- A pipetting robot's deck ends at a bulkhead with a wide window. Below the window a gap stays open between the deck and a ledge behind it. This part closes the gap, so that splashes and dropped tips stay on the deck.
- Datum: x from the middle, heights from the deck's top, depth forward from the bulkhead's front face.
- The gap runs over x = ±225 and up to the ledge's top at 22 mm. The ledge's front edge lies 0.3 mm behind the face.
- Beside the gap, the bulkhead's legs back onto frames with M4 threads at x = ±229.8, height 11.
- The deck is 494 mm wide.
- In front, a tip chute stands 5.5 mm from the face, from x = -258 to -180.
- Load: a hand with a cloth, about 10 N.
- 300 needed yearly.

A straight strip does this job: laser-cut 6061-T6, anodised black, 490 mm long and 21.8 mm high. It stands 0.2 mm clear of the deck and ends level with the ledge.

Thickness is the one real choice. The strip spans 460 mm between its two screws, so I take 3.04 mm rather than 1.5 mm sheet; twice the thickness is eight times as stiff. A newton or two at the middle bends it by 0.3 mm, and then it bears on the ledge.

It can't be much thicker, because the left screw sits behind the chute. Strip and M4 button head together are 3.04 + 2.2 = 5.24 mm, inside the 5.5 mm there. The holes are 4.5 mm, which takes up the tolerance between the two frames. The ends stop 2 mm short of the deck's edges, with 1 mm corner radii.

CAD program (build123d, mm):

```python
"""Kick strip. The deck's top is at z = 108, the bulkhead's front face at y = 74, and forward is -y."""

from build123d import *

ADD = Mode.ADD
CUT = Mode.SUBTRACT
BACK = (0, 1, 0)
SIDES = (-1, 1)
STRIP_T = 3.04
P6 = 9.53
CLEAR = {2: 2.4, 2.5: 2.9, 3: 3.4, 4: 4.5, 5: 5.5, 6: 6.6}
BAY = 225  # half the width between the side frames, which is also the window's
FRAME_MID = BAY + P6 / 2
DECK = 108
DECK_HALF = 247
BULKHEAD_Y = 74
LEDGE_Z = 130
KICK_Z = 119


def facing(at, way, x_dir=None):
    """The place at a point whose own z runs along way."""
    return Plane(origin=at, z_dir=way, x_dir=x_dir).location


def across(y):
    """A sketch plane in x and z; extrusions from it run forward."""
    return Plane.XZ.offset(-y)


def outline(points, mode=ADD):
    """A closed outline in the open sketch; a third number rounds that corner."""
    face = Face(Wire.make_polygon([p[:2] for p in points]))
    for p in points:
        if len(p) > 2 and p[2]:
            face = face.fillet_2d(p[2], [face.vertices().sort_by_distance(p[:2])[0]])
    add(face if face.normal_at().Z > 0 else -face, mode=mode)


def panel(u, v, r=0, mode=ADD):
    """A rectangle between two spans in the open sketch."""
    outline([(u[0], v[0], r), (u[1], v[0], r), (u[1], v[1], r), (u[0], v[1], r)], mode)


def pegs(points, way, d, length, mode=ADD):
    """Cylinders that stand on the points and run along way."""
    with Locations(*[facing(p, way) for p in points]):
        Cylinder(d / 2, length, align=(Align.CENTER, Align.CENTER, Align.MIN), mode=mode)


def drilled(points, face, d, depth):
    """Holes into the face that looks along `face`."""
    pegs(points, -Vector(face), d, depth, CUT)


with BuildPart() as part:
    with BuildSketch(across(BULKHEAD_Y)):
        panel((-DECK_HALF + 2, DECK_HALF - 2), (DECK + 0.2, LEDGE_Z), 1)
    extrude(amount=STRIP_T)
    drilled([(s * FRAME_MID, BULKHEAD_Y, KICK_Z) for s in SIDES], BACK, CLEAR[4], STRIP_T)

result = part.part
```
